This is the left half of a toy robot's gearbox housing, split on the robot's centre plane. We need 30,000 a year. Datum: y outward from that plane, x rearward, h up from the belly; mm.

- Output shaft, 3.0, at (x 35, h 28.5), shoulder at y 15.2; bearing load 35 N at 36 rpm.
- From it, on a line falling 18° forward: three fixed pins 2 × 36 at 10.25, 20.5 and 30.75, ends at y 18, spacers ending at y 10.2; motor axis at 41.
- Motor: 20.1 across, 15.1 over flats facing the pins, rear face y 18.6, rear boss 10 × 2. It mustn't turn.
- Hexagon bar, 4 across flats, at (36.5, 8.7), ending at y 22.5; 28 N fore and aft at y 36.
- Right half: 2.2 tapping screws at (27.5, 6.6), (26.5, 38.2), (5, 32.2).
- Floor at h 1.7; a 2.2 screw rises at x 10, y 16.
- Sloping lid at h = 39.4 + 0.132x; two 1.0 leads leave at x 16.6.
- Rods sweep at y 20.6 above h 19.

Gear centres depend on this half, so all pins, the shaft and the motor's rear boss seat in one ABS moulding with 1.4 mm walls and 0.6° draft.

- The pins must stand upright while the box is filled. Each boss starts at y 10.2; a drafted lead guides the pin, and the last 4 mm grip it by 0.02 mm.
- The shaft runs in a plain bore 4.5 mm long: 35/(3 × 4.5) = 2.6 MPa.
- The hexagon's seat is 4.9 mm long and tightest at its outer end, where the 28 N enters. It stops 0.1 mm short of the bar, so whatever bolts to the bar clamps on metal.
- Two ribs on the motor's front flat stop it turning, and its boss sits in a 10.1 mm seat.
- Screw bosses stand 1.5 mm proud as spigots that locate the right half.
- A notch 0.9 mm deep pinches the 1 mm leads.
- The floor screw's hole lies across the mould's opening, so it needs a slide.

The model, in build123d:

```python
"""Left gear case, drawn in side view: x is the brief's x, y is its h, and z is its y."""

import math
from functools import cache
from build123d import *

DRAFT, LEAD_IN = 0.6, 0.3
PILOT_D = 1.7  # for tapping screws 2.2
CLEAR_D = 2.4  # for tapping screws 2.2 and M2
CRANK = (35, 28.5)
GUIDE = (36.5, 8.7)
DECK_HEIGHT, DECK_TILT = 39.4, 7.5
MODULE = 0.5
PINION_Z = 9
WHEEL_Z = 32
STAGES, TRAIN_SLOPE = 4, 18
CENTRES = MODULE * (PINION_Z + WHEEL_Z) / 2
BEARING_Y = 15.5
PIN_D = 2
PIN_L = 36
PIN_PRESS = 0.02
PIN_SEAT_Y = 10.2
PIN_GRIP = 4
SHAFT_D = 3
TUB_WALL = 1.7
COAMING_END = 23.5
RUN = 0.2
CASE_HALF, CASE_WALL, CASE_EDGE_R = 20, 1.4, 2.4
CASE_FRONT, CASE_REAR, CASE_FLOOR, CASE_NOSE, CASE_RIDGE = -15.5, 45.4, 2, 30.5, 20
CASE_SCREWS, CASE_WEBS = [(27.5, 6.6), (26.5, 38.2), (5, 32.2)], (-90, 97, 107)  # a web ties each boss to the wall
CASE_BOSS_D, CASE_WELL_D, CASE_SPIGOT, CASE_WELL_FLOOR, CASE_PILOT_END = 5, 7.2, 1.5, 3, 8
CASE_MOUNT, CASE_MOUNT_H, CASE_MOUNT_DEPTH, CASE_SOLE = (10, 16), 6.5, 5.8, (-6.5, COAMING_END)  # the screw from the floor stands amid the sole
STANDOFF_AF = 4
STANDOFF_L = 45
STANDOFF_BOSS_D = 7.4
STANDOFF_SEAT = (17.5, STANDOFF_L / 2 - 0.1)  # ends short of the hexagon bar, so what bolts to the bar is clamped metal on metal
MOTOR_D = 20.1
MOTOR_FLATS = 15.1
MOTOR_L = 25
MOTOR_BOSS_D = 6.1
MOTOR_TAIL_D = 10
NOSE_TUBE_D, NOSE_SEAT_L, NOSE_PLAY, NOSE_WELL_D, NOSE_WINDOW_D = 10, 2, 0.05, 7.4, 17.6  # the seat of the motor's front boss
LEAD_D, LEAD_EXIT, LEAD_GRIP = 1, 16.6, 0.9  # the case halves pinch the motor's leads in a notch
CRADLE_RIB_T = 1.1
MOTOR_FACE_Y = MOTOR_L + CASE_WALL - CASE_HALF
BOSS_D = 4.8
UP = (Align.CENTER, Align.CENTER, Align.MIN)


def polar(origin, length, angle):
    return (origin[0] + length * math.cos(math.radians(angle)), origin[1] + length * math.sin(math.radians(angle)))


def deck_over(x):
    return DECK_HEIGHT + x * math.tan(math.radians(DECK_TILT))


MOTOR, *GEARS = [polar(CRANK, -CENTRES * k, TRAIN_SLOPE) for k in range(STAGES, 0, -1)]


def post(d, start, end, at=(0, 0), draft=DRAFT):
    """A round boss or core pin, d across at its root (start), narrowing toward its end."""
    tip = d / 2 - abs(end - start) * math.tan(math.radians(draft))
    with BuildPart() as cone:
        with Locations((*at, min(start, end))):
            if draft:
                Cone(*((d / 2, tip) if end > start else (tip, d / 2)), abs(end - start), align=UP)
            else:
                Cylinder(d / 2, abs(end - start), align=UP)
    return cone.part


def pin(d, start, end, at=(0, 0)):
    return post(d, start, end, at, draft=0)


def spigot(d, start, end, at=(0, 0), draft=0):
    """A pin with a lead-in at its end."""
    with BuildPart() as stub:
        add(post(d, start, end, at, draft))
        chamfer(stub.edges().group_by(Axis.Z)[-1 if end > start else 0], LEAD_IN)
    return stub.part


def bore(d, mouth, floor, at=(0, 0), draft=0):
    """A cored hole with a lead-in at its mouth."""
    with BuildPart() as hole:
        add(post(d, mouth, floor, at, draft))
        add(post(d + 2 * LEAD_IN, mouth, mouth + math.copysign(2 * LEAD_IN, floor - mouth), at, draft=45))
    return hole.part


def pilot(mouth, floor, at, d=PILOT_D):
    """Cored hole for a tapping screw."""
    return bore(d + 0.06, mouth, floor, at, DRAFT)


def case_outline(inset):
    """The gear case from the side: its ridge bears against the sloping lid."""
    with BuildSketch() as outline:
        corners = [((CASE_FRONT, CASE_FLOOR), 9), ((CASE_REAR, CASE_FLOOR), 12), ((CASE_REAR, deck_over(CASE_REAR)), 3), ((CASE_RIDGE, deck_over(CASE_RIDGE)), 10), ((CASE_FRONT, CASE_NOSE), 9)]
        Polygon(*[at for at, _ in corners], align=None)
        for at, radius in corners:
            fillet(outline.vertices().sort_by_distance((*at, 0))[0], radius)
        if inset:
            offset(amount=-inset)
    return outline.sketch


@cache
def case_form(inset):
    with BuildPart() as form:
        extrude(case_outline(inset), CASE_HALF - inset, taper=DRAFT)
        fillet(form.faces().sort_by(Axis.Z)[-1].edges(), CASE_EDGE_R - inset)
    return form.part


def cradle_ribs(reach):
    """Ribs that guide the motor in and keep it from turning."""
    with BuildSketch() as ribs:
        with Locations(Pos(*MOTOR) * Rot(0, 0, TRAIN_SLOPE)):
            for angle in (-72, 72):
                with Locations(Rot(0, 0, angle) * Pos(MOTOR_D / 2 + reach, 0)):
                    Rectangle(14, CRADLE_RIB_T, align=(Align.MIN, Align.CENTER))
            with Locations(*[(-MOTOR_FLATS / 2 - reach, y) for y in (-4, 4)]):
                Rectangle(12, CRADLE_RIB_T, align=(Align.MAX, Align.CENTER))
    return ribs.sketch


def case_mount_hole():
    return Location((CASE_MOUNT[0], TUB_WALL, CASE_MOUNT[1]), (-90, 0, 0)) * pin(PILOT_D, 0, CASE_MOUNT_DEPTH)


def nose_tube():
    """Stands in from the right wall, round the pinion, and is open toward the first wheel."""
    wall = CASE_HALF - CASE_WALL
    with BuildPart() as tube:
        add(post(NOSE_TUBE_D, wall, MOTOR_FACE_Y, MOTOR))
        add(post(NOSE_WINDOW_D + 0.3, MOTOR_FACE_Y, wall, GEARS[0]), mode=Mode.SUBTRACT)
    return tube.part


def nose_well():
    """Room for the pinion, cored from outside down to the seat."""
    return post(NOSE_WELL_D, CASE_HALF, MOTOR_FACE_Y + NOSE_SEAT_L, MOTOR, draft=2)


left = True

wall = CASE_HALF - CASE_WALL
with BuildPart() as room:
    add(case_form(CASE_WALL))
    extrude(cradle_ribs(0.2), wall, taper=-DRAFT, mode=Mode.SUBTRACT)
    if not left:
        add(nose_tube(), mode=Mode.SUBTRACT)
    for at in GEARS:
        add(post(5, wall, PIN_SEAT_Y if left else BEARING_Y, at), mode=Mode.SUBTRACT)
    add(post(6.4, wall, BEARING_Y, CRANK), mode=Mode.SUBTRACT)
    add(post(STANDOFF_BOSS_D, wall, STANDOFF_SEAT[0], GUIDE), mode=Mode.SUBTRACT)
    boss = CASE_BOSS_D if left else CASE_WELL_D
    for at, way in zip(CASE_SCREWS, CASE_WEBS):
        add(post(boss + 0.4, wall, -1, at), mode=Mode.SUBTRACT)
        with BuildSketch():
            with Locations(Pos(*at) * Rot(0, 0, way)):
                Rectangle(6, boss - 1.2, align=(Align.MIN, Align.CENTER))
        extrude(amount=wall, taper=-DRAFT, mode=Mode.SUBTRACT)
    with BuildSketch(Plane.XZ.offset(-CASE_FLOOR)):  # boss for the screw from the floor
        with Locations(CASE_MOUNT):
            Circle(BOSS_D / 2)
    extrude(amount=-CASE_MOUNT_H, mode=Mode.SUBTRACT)
    with BuildSketch(Plane.XY.offset(CASE_MOUNT[1])):  # its web to the wall, with draft
        with Locations((CASE_MOUNT[0], CASE_FLOOR)):
            Rectangle(BOSS_D, CASE_MOUNT_H, align=(Align.CENTER, Align.MIN))
    extrude(amount=4, taper=-DRAFT, mode=Mode.SUBTRACT)
with BuildPart() as half:
    add(case_form(0))
    with Locations((CASE_SOLE[0], TUB_WALL, 0)):  # flat sole
        Box(CASE_SOLE[1] - CASE_SOLE[0], 1, wall, align=Align.MIN)
    add(room.part, mode=Mode.SUBTRACT)
    for at in GEARS:
        if left:  # a drafted lead sets the pin upright, and the straight end grips it
            add([bore(PIN_D + 0.06, PIN_SEAT_Y, PIN_L / 2 - PIN_GRIP, at, DRAFT), pin(PIN_D - PIN_PRESS, PIN_SEAT_Y, PIN_L / 2, at)], mode=Mode.SUBTRACT)
        else:
            add(bore(PIN_D + 0.05, BEARING_Y, PIN_L / 2 + 0.4, at), mode=Mode.SUBTRACT)
    add(bore(SHAFT_D + RUN + 0.05, BEARING_Y, CASE_HALF, CRANK, DRAFT), mode=Mode.SUBTRACT)
    add(post(STANDOFF_BOSS_D, wall, STANDOFF_SEAT[1], GUIDE))
    with BuildSketch(Plane.XY.offset(STANDOFF_SEAT[1])):  # closest at the outer end, where the bar's load comes in
        with Locations(GUIDE):
            RegularPolygon((STANDOFF_AF + 0.02) / 2, 6, major_radius=False)
    extrude(amount=STANDOFF_SEAT[0] - STANDOFF_SEAT[1], taper=-DRAFT, mode=Mode.SUBTRACT)
    add(post(STANDOFF_AF + 1.2, STANDOFF_SEAT[0], STANDOFF_SEAT[0] + 1, GUIDE, draft=45), mode=Mode.SUBTRACT)
    for at in CASE_SCREWS:
        if left:  # the bosses stand proud and locate the other half
            add(spigot(CASE_BOSS_D - 0.4, 0, -CASE_SPIGOT, at))
            add(pilot(-CASE_SPIGOT, CASE_PILOT_END + 1, at), mode=Mode.SUBTRACT)
            add(post(2.8, CASE_HALF, CASE_PILOT_END, at), mode=Mode.SUBTRACT)
        else:
            add(pin(CASE_BOSS_D - 0.25, 0, CASE_SPIGOT, at), mode=Mode.SUBTRACT)
            add(pin(CLEAR_D, 0, CASE_HALF, at), mode=Mode.SUBTRACT)
            add(post(5, CASE_HALF, CASE_WELL_FLOOR, at), mode=Mode.SUBTRACT)
    add(case_mount_hole(), mode=Mode.SUBTRACT)
    if left:
        add(bore(MOTOR_TAIL_D + 2 * NOSE_PLAY, wall, CASE_HALF, MOTOR, DRAFT), mode=Mode.SUBTRACT)
        with Locations((LEAD_EXIT, deck_over(LEAD_EXIT), 0)):  # notch for the leads
            Box(2 * LEAD_D + 0.2, 8, LEAD_GRIP, align=UP, mode=Mode.SUBTRACT)
    else:
        add(bore(MOTOR_BOSS_D + NOSE_PLAY, MOTOR_FACE_Y, MOTOR_FACE_Y + NOSE_SEAT_L, MOTOR), mode=Mode.SUBTRACT)
        add(nose_well(), mode=Mode.SUBTRACT)

result = half.part
```
